The last gear of a robot's main drive turns the output shaft of a joint. Each robot has three such drives, so 3,600 gears are needed a year.

Measure from the shaft's shoulder, along its axis:
- The seat is 88.05 mm across and runs 31 mm back from the shoulder, which is 96 mm across.
- A 12 mm key, 28 mm long, stands 4 mm proud, with its middle 15 mm from the shoulder.
- The driving pinion has 14 teeth of module 2, 20° pressure angle and +0.3 profile shift. Its axis is fixed 106 mm away. Pinions are sorted by tooth thickness in steps of 0.01 mm, and one is picked to suit each measured gear and its centres.
- Another wheel turns 3 mm beyond the shoulder face. The casing begins 33 mm on the other side, and 97 mm out from the axis.
- Torque is 400 Nm rated and 800 Nm at peak, in both directions, in oil.
- The mesh must never bind, and its play should stay below 0.1 mm.

A centre distance of 106 mm at module 2 makes 106 teeth in all, so this gear has 92. Its profile shift of −0.3 cancels the pinion's and keeps the centres.

At peak torque the teeth carry 800 / 0.092 = 8.7 kN. That calls for 16MnCr5, hobbed and case-hardened, over a 30 mm face. The gear ends 1 mm short of the end of its seat and clears the wheel beyond the shoulder.

The blank is a plain ring, 186.8 mm across, with no hub or web. Both faces are flat, so several blanks can be hobbed in one stack, which suits 3,600 a year.

Hardening moves the teeth a little. They are therefore cut 0.03 mm thin; with the same on the pinion, play is 0.06 mm on true centres. Hardened teeth and bored centres vary, so the picked pinion must bring each mesh back to that. If the gear runs out 0.05 mm, its high spot takes 2 × tan 20° × 0.05 = 0.04 mm of the play and leaves 0.02 mm. The bore is ground to 88 mm after hardening and pressed onto the shaft with 0.05 mm of interference. A broached keyway takes the key.

CAD program (build123d, mm):

```python
"""Main gear. Its axis is z; the face at z = 30 lies against the shaft's shoulder, and z = 0 is the face away from it."""

import math
from collections import namedtuple
from build123d import *

Gear = namedtuple("Gear", "module teeth shift thin", defaults=[0, 0.03])  # thin: what comes off each tooth's thickness
Key = namedtuple("Key", "width length proud")  # square, with round ends; proud: how far it stands out of the shaft
Flat = namedtuple("Flat", "plane height discs", defaults=[None])  # a milled floor: all that stands above it, or what lies within the discs
Break = namedtuple("Break", "plane discs")  # a chamfer, milled round the outline of a face
Round = namedtuple("Round", "start outside inside edge", defaults=[(), 0.5])  # steps of (diameter, z of its end[, diameter at its end])


def polar(radius, angle, centre=(0, 0)):
    return (centre[0] + radius * math.cos(math.radians(angle)), centre[1] + radius * math.sin(math.radians(angle)))


def corners(x, y, centre=(0, 0)):
    return [(centre[0] + i * x, centre[1] + j * y) for i, j in ((1, 1), (-1, 1), (-1, -1), (1, -1))]


def heading(a, b):
    return math.degrees(math.atan2(b[1] - a[1], b[0] - a[0]))


def above(z):
    return Plane.XY.offset(z)


def rounded(points, radius):
    return [(x, y, radius) for x, y in points]


def tip_d(gear):
    return gear.module * (gear.teeth + 2 + 2 * gear.shift)


PITCH = {2.5: 0.45, 3: 0.5, 4: 0.7, 5: 0.8, 6: 1, 8: 1.25, 10: 1.5, 12: 1.75, 16: 2, 20: 1.5, 27: 1.5, 30: 1.5}
TAP_DRILL = {2.5: 2.05, 3: 2.5, 4: 3.3, 5: 4.2, 6: 5, 8: 6.8, 10: 8.5, 12: 10.2, 16: 14, 27: 25.5}
LEAD_IN = 0.4
EDGE_BREAK = 0.8
BREAK_DEPTH = 1.5
GROOVE_W = 3
GEAR_KEY = Key(12, 28, 4)
MAIN_GEAR = Gear(2, 92, -0.3)
GEAR_FACE = 30
GEAR_BORE = 88
MAIN_GEAR_BLANK = Round(0, [(tip_d(MAIN_GEAR), GEAR_FACE)], [(GEAR_BORE, GEAR_FACE)])


def outline(discs, inset=0.0):
    """A closed line drawn anticlockwise round discs (x, y, radius); a negative radius is a hollow corner."""
    discs = [(x, y, r - inset) for x, y, r in discs]
    if len(discs) == 1:
        return Wire.make_circle(discs[0][2], Plane((*discs[0][:2], 0)))
    normals = [heading(a, b) - math.degrees(math.acos((a[2] - b[2]) / math.dist(a[:2], b[:2]))) for a, b in zip(discs, discs[1:] + discs[:1])]
    edges = []
    for k, (a, b) in enumerate(zip(discs, discs[1:] + discs[:1])):
        sweep_angle = (normals[k] - normals[k - 1]) % 360 - 360 * (a[2] < 0)
        edges.append(Edge.make_three_point_arc(*(polar(a[2], normals[k - 1] + sweep_angle * f, a) for f in (0, 0.5, 1))))
        edges.append(Edge.make_line(polar(a[2], normals[k], a), polar(b[2], normals[k], b)))
    return Wire(edges)


def stack(discs, levels, plane=Plane.XY):
    """A body on one outline, through levels of (height, inset)."""
    if len(levels) == 2 and levels[0][1] == levels[1][1]:
        return Solid.extrude(plane.offset(levels[0][0]) * Face(outline(discs, levels[0][1])), plane.z_dir * (levels[1][0] - levels[0][0]))
    return Solid.make_loft([plane.offset(z) * outline(discs, inset) for z, inset in levels], ruled=True)


def spun(points, plane=Plane.XY):
    """A body of revolution about the plane's z, from points (radius, z)."""
    return plane * Solid.revolve(Face(Wire.make_polygon([(r, 0, z) for r, z in points])), 360, Axis.Z)


def pilot_depth(holes):
    return holes.depth + 3 * PITCH[holes.d]


def cutters(*patterns):
    """What mills, drills, taps, reamers and boring tools take away."""
    tools = []
    for h in patterns:
        if isinstance(h, Flat):
            tools.append(stack(h.discs or rounded(corners(900, 900), 1), [(0, 0), (h.height + 0.5, 0)], h.plane))
            continue
        if isinstance(h, Break):
            tip = EDGE_BREAK - BREAK_DEPTH
            outer, inner = (stack(h.discs, [(-BREAK_DEPTH, foot), (1, foot + side * (BREAK_DEPTH + 1))], h.plane) for side, foot in ((-1, tip - 0.1), (1, tip)))
            tools.append(outer.cut(inner))
            continue
        r, point = h.d / 2, math.tan(math.radians(31 if h.kind == "dimple" else 20))
        if h.kind == "tap":
            core = TAP_DRILL[h.d] / 2
            side = [(r, -h.depth), (core, -h.depth), (core, -pilot_depth(h)), (0, -pilot_depth(h) - core * point)]
        elif h.kind == "ream":
            side = [(r, -h.depth), (r - 0.1, -h.depth), (r - 0.1, -h.depth - 1), (0, -h.depth - 1 - (r - 0.1) * point)]
        elif h.kind in ("drill", "dimple"):
            side = [(r, -h.depth), (0, -h.depth - r * point)]
        elif h.kind == "sink":
            side = [(0, -r)]
        else:
            side = [(r, -h.depth), (0, -h.depth)]
        mouth = [(r + LEAD_IN, 0), (r, -LEAD_IN)] if h.kind in ("seat", "ream") else [(r, 0)]
        inner, outer = r - GROOVE_W / 2, r + GROOVE_W / 2
        tool = spun([(inner, 0), (outer, 0), (outer, -h.depth), (inner, -h.depth)] if h.kind == "groove" else [(0, 0), *mouth, *side])
        tools += [h.plane * (Pos(x, y) * tool) for x, y in h.points]
    return tools


def machine(*patterns):
    """Takes faces and holes from the part that is being built, one pattern after the other."""
    for pattern in patterns:
        add(cutters(pattern), mode=Mode.SUBTRACT, clean=False)


def stepped(start, steps, edge, hollow=False):
    """The line (radius, z) of turned steps, with a chamfer on each outer corner."""
    line, z = [], start
    for d, end, *taper in steps:
        line += [(d / 2, z), ((taper[0] if taper else d) / 2, end)]
        z = end
    line = [p for p, q in zip(line, [None] + line) if p != q]
    far = 1e3 if hollow else 0
    line, out = [(far, start), *line, (far, z)], []
    for a, b, c in zip(line, line[1:], line[2:]):
        before, after = math.dist(a, b), math.dist(b, c)
        turn = ((b[0] - a[0]) * (c[1] - b[1]) - (b[1] - a[1]) * (c[0] - b[0])) / (before * after) * (-1 if hollow else 1)
        if turn > 0.99 and b[0] > 0 and edge and min(before, after) > 2 * edge - 0.01:
            out += [tuple(v + (u - v) * edge / before for u, v in zip(a, b)), tuple(v + (w - v) * edge / after for v, w in zip(b, c))]
        else:
            out.append(b)
    return out


def turned(shape, plane=Plane.XY):
    """A turned body; an inside step of diameter 0 is solid."""
    skin = stepped(shape.start, shape.outside, shape.edge)
    bore = stepped(shape.start, shape.inside or [(0, skin[-1][1])], shape.edge, hollow=True)
    return spun(skin + bore[::-1], plane)


def flank_points(gear, flare=0):
    """(radius, half the tooth's angle in degrees) from root to tip, on an involute of 20 degrees; under the base circle it may flare."""
    pitch, angle = gear.module * gear.teeth / 2, math.radians(20)
    base, tip = pitch * math.cos(angle), tip_d(gear) / 2
    root = tip - 2.25 * gear.module
    thick = gear.module * (math.pi / 2 + 2 * gear.shift * math.tan(angle)) - gear.thin
    low = max(root, base)
    radii = [root] * (root < base - 0.02) + [low, low + 0.4 * (tip - low), tip]
    rolls = [math.acos(min(1, base / r)) for r in radii]
    return [(r, math.degrees(thick / (2 * pitch) + math.tan(angle) - angle - math.tan(a) + a + flare * max(base / r - 1, 0))) for r, a in zip(radii, rolls)]


def tooth_gaps(gear, z0, z1):
    """The ring that a hob takes from a blank; a tooth points along +x."""
    side, edges, step = flank_points(gear), [], 360 / gear.teeth
    for k in range(gear.teeth):
        rise, fall = ([polar(r, k * step + way * half) for r, half in side] for way in (-1, 1))
        edges += [Edge.make_three_point_arc(*rise[-3:]), Edge.make_three_point_arc(*fall[-3:])]
        edges += [Edge.make_line(*points[:2]) for points in (rise, fall) if len(side) == 4]
        peak = polar(side[-1][0] + 0.3, k * step)
        edges += [Edge.make_line(rise[-1], peak), Edge.make_line(peak, fall[-1]), Edge.make_line(fall[0], polar(side[0][0], (k + 1) * step - side[0][1]))]
    return Solid.extrude(above(z0) * Face(Wire.make_circle(side[-1][0] + 1), [Wire(edges)]), (0, 0, z1 - z0))


def keyway_reach(key, d):
    return d / 2 + key.proud + 0.2


def keyway(key, d, z0, z1):
    return Solid.make_box(keyway_reach(key, d), key.width, z1 - z0, Plane((0, -key.width / 2, z0)))


def toothed(blank, gear):
    """From where to where a blank has the gear's tip diameter."""
    k = [step[0] for step in blank.outside].index(tip_d(gear))
    return blank.outside[k - 1][1] if k else blank.start, blank.outside[k][1]


def spur(blank, gear, *patterns, key=None):
    with BuildPart() as piece:
        add(turned(blank))
        add(tooth_gaps(gear, *toothed(blank, gear)), mode=Mode.SUBTRACT, clean=False)
        if key:
            add(keyway(key, blank.inside[0][0], blank.start, blank.inside[-1][1]), mode=Mode.SUBTRACT)
        machine(*patterns)
    return piece.part


result = spur(MAIN_GEAR_BLANK, MAIN_GEAR, key=GEAR_KEY)
```
